This is the upper body of a pocket drone, 200,000 a year; x runs from the centreline, y aft and z up from the floor, in mm. It meets the lower shell at z 35 on an outline through (0, -51.5), (±15.8, -49.9), (±25, -41.8), (±29, -11.5), (±19.6, 4.3), (±17.9, 52), (±15.4, 60) and (±15.1, 66), takes four 1.4 mm screws from below at (±17, -33) and (±16.3, 24) on seats at z 31.9, and holds down a light board whose top edge is at z 35.9, y -44.2 to -45. Two arms, 9.2 mm wide with tops at z 40, swing 125 degrees from aft about (±23, -6) on 4.2 mm bores under a face at z 38.7, meet lower spigots at z 35.5 with 1.7 mm screws, and bring 0.7 N m from a knock; a finger must also work a switch at (0, 10.1), top at z 36.3, travel 0.25 mm.

Everything fastens from below, so the outside can stay clean and the whole inside can point one way. That suits a two-plate mould in ABS, with 1 mm walls and 2 degrees of draft on the skirt. A spine stands about 1.5 mm proud along the roof.

The power key is part of the shell. A 0.6 mm keyhole slot frees a tab in the spine, and its neck is thinned from inside to about 0.8 mm so that it bends. A stem under it ends 0.3 mm above the switch, so the key rests without pressing.

Each hinge gets a 4 mm post under a thicker column. The column's end is the face that the arm bears on, and the post takes the screw. The slots for the arms are cut up to z 40.3. Four slim posts reach down to the screw seats. Ribs along the walls run 1.2 mm below the seam and locate the lower shell sideways. Two more hold the light board down.

The model, in FreeCAD:

```python
"""Top shell."""

import math
import FreeCAD as App
import Part
from FreeCAD import Vector

WALL = 1.0
DRAFT, POST_DRAFT, CORE_DRAFT = 1.0, 0.8, 0.6  # walls; round posts; ribs
SCREW_PILOT = 1.1
BOSS_D = 3.2
PAD_H = 2.3
FRONT_HINGE = (23, -6)
FRONT_LEVEL = 35.5
FRONT_SWING = 125
REAR_HINGE = (21.5, 44)
REAR_LEVEL = 8.5
REAR_SWING = 120
REAR_SPLAY = 4  # the folded rear arms point outward by this angle
ARM_OFFSET = 2  # the shank lies this far outside its hinge
ARM_HALF = 4.6
TONGUE_TOP = 3.2
TONGUE_L = 9
TONGUE_FLANK = 4.9
TONGUE_OPEN = 6.5
POST_D = 4
KNUCKLE_D = 6.4
SPIGOT_TOP = 0
HINGE_PILOT = 1.35
SLOT_FLOOR, SLOT_ROOF, SLOT_PLAY = -6.3, 4.8, 0.12
SHOULDER = TONGUE_TOP + 0.02  # an O-ring under the arm presses it up against this face, as the lift does
CAM_R = 5
TOP_SLOT_PLAY = 0.6
SEAM, SHELL_DRAFT, SHELL_EDGE_R = 35, 2, 0.8
PLAN = [(0, -52.4, 70), (15.8, -49.9, 2), (25, -41.8, 2), (29, -11.5, 1.5), (19.6, 4.3, 2), (17.9, 52, 10), (15.4, 60, 6), (15.1, 66, 1)]
ROOF_HALF, CREASE_R = 32, 8
ROOF = [(-55, 36.6, 13, 36.2, 33.6), (-44, 40.5, 13.5, 40.0, 37.0), (-32, 42.9, 14, 42.4, 39.4), (-20, 44.1, 14.2, 43.7, 40.8), (-8, 44.6, 14.2, 44.2, 40.8), (6, 44.6, 14, 44.2, 39.6),
        (20, 44.5, 13.7, 44.1, 38.4), (35, 44.2, 13.4, 43.8, 37.8), (51, 43.5, 13.2, 43.1, 37.2), (68, 42.2, 13, 41.8, 36.2)]  # y, crown z, crease x, crease z, z at ROOF_HALF
SPINE_FOOT = (41.5, [(0, -36.8, 24), (13.1, -34.2, 9), (12.6, 52, 0)])
SPINE_HEAD = (46.5, [(0, -27.4, 30), (9.8, -26.5, 3.5), (9.6, 52, 0)])
SPINE = [(-40, 44.4), (-25, 45.5), (-10, 46.0), (5, 46.1), (20, 45.8), (36, 44.8), (54, 42.7)]  # y, z
KEY_Y, KEY_R, KEY_NECK, KEY_ROOT, KEY_SLOT, KEY_STEM_D, KEY_PLAY = 10.1, 4.9, 3.2, 1.5, 0.6, 2.2, 0.3
SHELL_SCREWS, SHELL_SEAT = [(17, -33), (16.3, 24)], 29.6
SHELL_RIBS = [(-27, 23.5), (13, 16.3), (40, 15.4), (62, 12.6)]  # y and inner x
TRAY_UNDER = FRONT_LEVEL + SLOT_FLOOR - WALL
BOARD_Z = 31
BOARD_T = 1.0
SWITCH_H = 4.3
LIGHT_BOARD = (27.6, 5, 0.8)
LIGHT_BOARD_Y = -44.2
LIGHT_BOARD_Z = 33.4


def slope(angle):
    return math.tan(math.radians(angle))


def mirrored(corners):
    return [(-x, *rest) for x, *rest in corners]


def both_sides(half):
    """A whole plan, or a whole pattern, from its right half."""
    return [*half, *mirrored([c for c in half if c[0]])[::-1]]


def oblong(x0, x1, y0, y1, r=0):
    return [(x0, y0, r), (x1, y0, r), (x1, y1, r), (x0, y1, r)]


def outline(corners, z, inset=0):
    """A level wire through corners (x, y, radius), drawn in by inset."""
    points = [Vector(x, y, z) for x, y, _ in corners]
    way = math.copysign(1, sum(a.cross(b).z for a, b in zip(points, points[1:] + points[:1])))
    bends = []
    for a, b, c, (_, _, r) in zip(points[-1:] + points[:-1], points, points[1:] + points[:1], corners):
        u, v = (b - a).normalize(), (c - b).normalize()
        turn = way * math.atan2(u.cross(v).z, u.dot(v))
        corner = b + Vector(0, 0, way).cross(u + v) * (inset / (1 + u.dot(v)))
        lead = max(r - math.copysign(inset, turn * inset), 0.2) * math.tan(abs(turn) / 2) if r else 0
        halfway = corner
        if lead:
            halfway = corner + (v - u).normalize() * (lead * math.tan(abs(turn) / 4))
        bends.append((corner - u * lead, halfway, corner + v * lead))
    edges = []
    for (start, halfway, end), (following, _, _) in zip(bends, bends[1:] + bends[:1]):
        if (end - start).Length > 1e-6:
            edges.append(Part.Arc(start, halfway, end).toShape())
        edges.append(Part.makeLine(end, following))
    return Part.Wire(edges)


def drafted(corners, z0, z1, inset=0, draft=DRAFT):
    """Extrudes a plan from z0 to z1, narrowing by the draft."""
    return Part.makeLoft([outline(corners, z0, inset), outline(corners, z1, inset + abs(z1 - z0) * slope(draft))], True, True)


def pillars(spots, d, z0, z1, draft=POST_DRAFT):
    """Round posts or holes, d across at z0, narrowing toward z1."""
    high = abs(z1 - z0)
    way = Vector(0, 0, math.copysign(1, z1 - z0))
    if draft:
        return [Part.makeCone(d / 2, d / 2 - high * slope(draft), high, Vector(x, y, z0), way) for x, y in spots]
    return [Part.makeCylinder(d / 2, high, Vector(x, y, z0), way) for x, y in spots]


def pilots(spots, mouth, depth, d=SCREW_PILOT):
    """Holes for tapping screws, with a lead-in; a negative depth goes down. Deep ones core their post, and taper."""
    deep = abs(depth) > 6
    return [*pillars(spots, d + 0.05 * deep, mouth, mouth + depth, POST_DRAFT * deep),
            *pillars(spots, d + 0.4, mouth, mouth + math.copysign(0.3, depth), 40)]


HINGES = {"front": (FRONT_HINGE, FRONT_LEVEL, 1, 0, FRONT_SWING), "rear": (REAR_HINGE, REAR_LEVEL, -1, REAR_SPLAY, REAR_SWING)}


def by_hinge(end, out, along, swing=0):
    """A point beside the right arm of that end, measured from its hinge, with the arm swung open so far."""
    (x, y), _, way, splay, _ = HINGES[end]
    a = math.radians(splay + swing)
    return x + along * math.sin(a) + out * math.cos(a), y + way * (along * math.cos(a) - out * math.sin(a))


def arm_slots(end):
    """The plans of the two slots that the arms swing in. The lower shell stops the arms at these edges; this shell is cut 0.5 to 0.6 mm wider all round, and stays clear."""
    swing, clear = HINGES[end][4], CAM_R + 0.4
    inner, outer = ARM_OFFSET - ARM_HALF - SLOT_PLAY, ARM_OFFSET + ARM_HALF + SLOT_PLAY
    spots = [(inner, 22, 0), (inner, TONGUE_OPEN + 0.7, 0), (-clear, 4.5, 0), (-clear, -3, 0), (TONGUE_FLANK + SLOT_PLAY + 0.3, 0, swing), (TONGUE_FLANK + SLOT_PLAY + 0.5, 2.6, swing), (outer, TONGUE_L, swing), (outer, 22, swing), (0, 30, swing / 2)]
    right = [(*by_hinge(end, *spot), 0) for spot in spots]
    return right, mirrored(right)


def hinge_post(shell, end):
    # the upper half of each pivot hangs from the shell above the arm and takes the screw
    spots, level = both_sides([HINGES[end][0]]), HINGES[end][1]
    root, tip = level + SHOULDER, level + SPIGOT_TOP
    shell = shell.fuse(pillars(spots, POST_D, root, tip + 0.3))
    shell = shell.fuse(pillars(spots, POST_D - 0.2, tip + 0.3, tip, 30))
    return shell.cut(pilots(spots, tip, 4.7, HINGE_PILOT))


def roof_section(y, crown, crease_x, crease_z, edge_z, drop):
    at = lambda x, z: Vector(x, y, z - drop)
    flip = lambda p: Vector(-p.x, p.y, p.z)
    edge, crease, top = at(ROOF_HALF, edge_z), at(crease_x, crease_z), at(0, crown)
    bulge = at((crease_x + ROOF_HALF) / 2, (crease_z + edge_z) / 2 + 0.3)
    flank = Part.Arc(edge, bulge, crease).toShape().Curve
    cap = Part.Arc(crease, top, flip(crease)).toShape().Curve
    # the crease is rounded by an arc that touches the flank and the cap from inside
    a, b = flank.Center, cap.Center
    ra, rb = flank.Radius - CREASE_R, cap.Radius - CREASE_R
    gap = (b - a).Length
    u = (b - a).normalize()
    v = Vector(0, 1, 0).cross(u)
    if v.dot(crease - a) < 0:
        v = v * -1
    along = (ra ** 2 - rb ** 2 + gap ** 2) / (2 * gap)
    centre = a + u * along + v * math.sqrt(ra ** 2 - along ** 2)
    p = a + (centre - a).normalize() * flank.Radius
    q = b + (centre - b).normalize() * cap.Radius
    m = centre + (p + q - centre * 2).normalize() * CREASE_R
    arcs = [Part.Arc(*three).toShape() for three in (
        (edge, bulge, p), (p, m, q), (q, top, flip(q)), (flip(q), flip(m), flip(p)), (flip(p), flip(bulge), flip(edge)))]
    box = [flip(edge), at(-ROOF_HALF, 30), at(ROOF_HALF, 30), edge]
    return Part.Wire([*arcs, *(Part.makeLine(s, t) for s, t in zip(box, box[1:]))])


def spine_section(y, z):
    box = [Vector(-15, y, z - 0.5), Vector(-15, y, 38), Vector(15, y, 38), Vector(15, y, z - 0.5)]
    return Part.Wire([Part.Arc(box[3], Vector(0, y, z), box[0]).toShape(), *(Part.makeLine(a, b) for a, b in zip(box, box[1:]))])


def canopy(inset=0):
    """The top shell's outer body with its raised spine; with inset, the room under it."""
    drop = 1.03 * inset
    spine = Part.makeLoft([outline(both_sides(plan), z - drop, inset / 2) for z, plan in (SPINE_FOOT, SPINE_HEAD)], True, True)
    spine = spine.common(Part.makeLoft([spine_section(y, z - drop) for y, z in SPINE], True, False, False, 8))
    body = Part.makeLoft([roof_section(*row, drop) for row in ROOF], True, False, False, 8)
    body = body.common(drafted(both_sides(PLAN), SEAM, 48, inset, SHELL_DRAFT)).Solids[0]
    if not inset:
        rim = []
        for face in body.Faces:
            u0, u1, v0, v1 = face.ParameterRange
            if abs(face.normalAt((u0 + u1) / 2, (v0 + v1) / 2).z) < 0.2:
                rim += [edge for edge in face.Edges if edge.BoundBox.ZMin > SEAM + 0.1]
        body = body.makeFillet(SHELL_EDGE_R, rim)
    return body.fuse(spine)


def key_arc(r, half):
    """Three points of an arc about the key's centre, open toward its root between -half and half."""
    foot = KEY_Y - math.sqrt(r ** 2 - half ** 2)
    return [(half, foot), (0, KEY_Y + r), (-half, foot)]


def sunk(pieces, z):
    """A cutter from the roof down to z. Three points make an arc, one a corner; lines join them."""
    pieces = [[Vector(x, y, roof) for x, y in piece] for piece in pieces]
    edges = []
    for piece, following in zip(pieces, pieces[1:] + pieces[:1]):
        if len(piece) == 3:
            edges.append(Part.Arc(*piece).toShape())
        edges.append(Part.makeLine(piece[-1], following[0]))
    return Part.Face(Part.Wire(edges)).extrude(Vector(0, 0, z - roof))


posts, post_foot, roof = both_sides(SHELL_SCREWS), SHELL_SEAT + PAD_H, 47
outside, middle, room = canopy(), canopy(WALL / 2), canopy(WALL)
reach = middle.fuse(drafted(both_sides(PLAN), SEAM, TRAY_UNDER, WALL + 0.1, SHELL_DRAFT))

fittings = pillars(posts, BOSS_D + 0.2, roof, post_foot)
fittings += pillars(both_sides([FRONT_HINGE]), KNUCKLE_D, roof, FRONT_LEVEL + SHOULDER)
fittings += pillars([(0, KEY_Y)], KEY_STEM_D + 0.2, roof, BOARD_Z + BOARD_T + SWITCH_H + KEY_PLAY)
for y, x in [*SHELL_RIBS, (SHELL_SCREWS[1][1], SHELL_SCREWS[1][0] + 1)]:
    right = oblong(x, x + 5, y - 0.6, y + 0.6)
    for rib in (right, mirrored(right)):
        fittings.append(drafted(rib, roof, SEAM - 1.2, draft=CORE_DRAFT))
right = oblong(8.4, 9.6, LIGHT_BOARD_Y - 2, LIGHT_BOARD_Y + 1.2)
for rib in (right, mirrored(right)):
    fittings.append(drafted(rib, roof, LIGHT_BOARD_Z + LIGHT_BOARD[1] / 2 + 0.1, draft=CORE_DRAFT))
fittings = fittings[0].multiFuse(fittings[1:]).common(reach)

part = outside.cut(room)
for slot in arm_slots("front"):
    part = part.cut(drafted(slot, SEAM, FRONT_LEVEL + SLOT_ROOF, -TOP_SLOT_PLAY))
part = part.cut(drafted(oblong(-KEY_NECK + 0.3, KEY_NECK - 0.3, KEY_ROOT, KEY_Y - 2.5), 44, 45.3, draft=5))  # the key's neck is thinned so that it bends
part = part.fuse(fittings).removeSplitter()
part = hinge_post(part, "front")
part = part.cut(pilots(posts, post_foot, 6.5))

# the power key is a tab of the spine, with its sign sunk in
neck = KEY_NECK - KEY_SLOT
part = part.cut(sunk([key_arc(KEY_R, KEY_NECK), [(-KEY_NECK, KEY_ROOT)], [(-neck, KEY_ROOT)],
                      key_arc(KEY_R - KEY_SLOT, neck)[::-1], [(neck, KEY_ROOT)], [(KEY_NECK, KEY_ROOT)]], roof - 3))
ring = sunk([key_arc(2.7, 1), key_arc(2, 1)[::-1]], 45.85)
bar_r = 0.7 / 2
low, high = KEY_Y - 2.5 - (5.2 / 2 - bar_r), KEY_Y - 2.5 + (5.2 / 2 - bar_r)
bar = sunk([[(bar_r, high), (0, high + bar_r), (-bar_r, high)], [(-bar_r, low), (0, low - bar_r), (bar_r, low)]], 45.85)
part = part.cut([ring, bar])

result = part
Part.show(result)
```
